A laptop rides on a shelf above a plate of electronics in a rover. Four identical supports hold the shelf, on a rectangle of 164 × 200 mm, so we need eight a year.

The shelf's underside must be 100 mm above the plate's top, to clear the wiring. Plate and shelf are thin sheets with 4.5 mm holes for M4 screws, which come from below and from above. Around each hole there is room for a support of up to 15 mm diameter.

Shelf and laptop weigh about 1.5 kg. Reckon with sideways jolts of 5 g over rubble, and treat each support as fixed only at its foot. The place is dry.

A jolt of 5 g on 1.5 kg is 74 N, or about 18 N for each support. Fixed only at the foot, 100 mm below, it sees 1.8 N m. I take 9.525 mm round 6061 bar, a common size. At the end, where the M4 thread hollows it, the stress is 1,800/82 = 22 MPa, far below what the alloy bears. A thinner bar would also hold, but would leave less seat round the screw hole.

Each pillar is faced on the lathe to 100 mm at both ends, so that four of them carry the shelf without rocking. The ends have 0.5 mm chamfers and M4 holes with 12 mm of thread. There are no flats or steps: the pillar can be gripped by hand while its screw is tightened, and either end can go up.

CAD program (build123d, mm):

```python
"""Shelf pillar."""

import math
from functools import cache
from build123d import *

PITCH = {3: 0.5, 4: 0.7, 5: 0.8, 6: 1}
PILLAR_D = 9.525
PILLAR_L = 100
PILLAR_TAP = (12, 15)
CUT = Mode.SUBTRACT


def chamfered(profile):
    """A turned outline of (diameter, z) or (diameter, z, chamfer) corners as (radius, z) points."""
    points, out = [Vector(c[0] / 2, c[1]) for c in profile], []
    for k, (corner, p) in enumerate(zip(profile, points)):
        neighbours = points[k - 1], points[(k + 1) % len(points)]
        out += [p + (q - p).normalized() * corner[2] for q in neighbours] if len(corner) > 2 else [p]
    return [(p.X, p.Y) for p in out]


def half_section(profile):
    with BuildSketch(Plane.XZ) as section:
        with BuildLine():
            Polyline(chamfered(profile), close=True)
        make_face()
    return section.sketch


def point_of(d):
    """The length of a twist drill's point."""
    return d / 2 / math.tan(math.radians(59))


@cache
def tapped(d, thread, depth):
    """A blind tapped hole that runs down from z = 0."""
    core = d - PITCH[d]
    with BuildPart() as hole:
        revolve(half_section([(0, 0), (d, 0), (d, -thread), (core, -thread), (core, -depth), (0, -depth - point_of(core))]), Axis.Z)
    return hole.part


def facing(point, way):
    """A place whose z axis points that way."""
    return Plane(point, z_dir=way).location


PILLAR_OUTSIDE = [(PILLAR_D, 0, 0.5), (PILLAR_D, PILLAR_L, 0.5)]

with BuildPart() as pillar:
    revolve(half_section([(0, 0), *PILLAR_OUTSIDE, (0, PILLAR_L)]), Axis.Z)
    with Locations((0, 0, PILLAR_L), facing((0, 0, 0), (0, 0, -1))):
        add(tapped(4, *PILLAR_TAP), mode=CUT)

result = pillar.part
```
